Forty a year of the spindle for a small diamond-cutting wheel, please. It turns at 3,000 rpm with up to 1 N m, and the cut may press 100 N across it at the wheel.

Positions run along the axis from the plane of the wheel's diamond tools, positive toward the drive:
- Wheel: bore 8 mm, from −10 to 8, with an M4 set screw at 0. It must slide off for changing.
- Nose cap in front of it: bore 8 mm, with its floor at −21; an M4 screw on the axis holds it.
- Two bearings, 8 mm bore, 12.5 mm over the inner ring: 10 to 17 and 31 to 38.
- Belt pulley: bore 8 mm, 38 to 47.8, with an M3 set screw at 43.8.
- Locknut M8 × 0.75, 4.5 mm long, behind the pulley. It preloads the bearings.

Oil mist and fine chips are present.

Everything is clamped in a row, so the shaft needs one fixed shoulder. A collar 12 mm across, from 8 to 10, serves both sides: the nose screw draws the wheel against it, and the locknut draws pulley and bearings against it.

The diameter follows the 8 mm bores. With 100 N at 13.5 mm from the first bearing's middle, bending is 32 × 1,350 / (π × 8³) = 27 MPa, and 1 N m of torque adds 10 MPa in shear. 42CrMo4 bought at 30 HRC bears that easily and needs no hardening after turning.

The wheel's seat is 7.98 mm, so the wheel slides off. The front end stops at −20.5, half a millimetre short of the cap's floor, so the cap presses on the wheel and not on the shaft. Two flats, 0.5 mm deep, take the set screws and keep their burrs below the surface.

CAD program (OpenSCAD, mm):

```openscad
// Wheel shaft.

$fn = 96;
eps = 0.01;

PITCH = 0.7;      // M4
TAP_DRILL = 3.3;  // M4
FLAT_WIDE = 4;
FLAT_DEEP = 0.5;
HOUSING_X = 10;
WHEEL_HOUSING_LONG = 28;
WHEEL_SHAFT_END = 53;
WHEEL_PULLEY_WIDE = 8;
WHEEL_PULLEY_COLLAR = 1.8;
// (diameter, z) points
WHEEL_SHAFT_PROFILE = [
    [0, -20.5], [7, -20.5], [7.98, -20], [7.98, 8], [12, 8],
    [12, HOUSING_X], [8, HOUSING_X], [8, WHEEL_SHAFT_END - 0.5],
    [7, WHEEL_SHAFT_END], [0, WHEEL_SHAFT_END]
];
WHEEL_PULLEY_X = HOUSING_X + WHEEL_HOUSING_LONG + WHEEL_PULLEY_COLLAR;
WHEEL_FLATS = [for (z = [0, WHEEL_PULLEY_X + WHEEL_PULLEY_WIDE / 2]) [FLAT_DEEP - 4, 0, z]];

// A round pocket, upwards from the origin.
module recess(d, depth) {
    translate([0, 0, -eps])
        cylinder(d = d, h = depth + eps);
}

// A thread at its major diameter; a blind one is drilled 2.5 pitches deeper.
module tapped(size, depth) {
    recess(size, depth);
    recess(TAP_DRILL, depth + 2.5 * PITCH);
}

// A flat across a shaft along z, for a set screw; it faces -x.
module shaft_flat() {
    translate([-5, -15, -FLAT_WIDE / 2])
        cube([5, 30, FLAT_WIDE]);
}

// Revolves (diameter, z) points about z.
module turn(profile) {
    rotate_extrude()
        polygon([for (p = profile) [p[0] / 2, p[1]]]);
}

difference() {
    turn(WHEEL_SHAFT_PROFILE);
    for (at = WHEEL_FLATS)
        translate(at) shaft_flat();
    translate([0, 0, WHEEL_SHAFT_PROFILE[0][1]])
        tapped(4, 10.5);
}
```
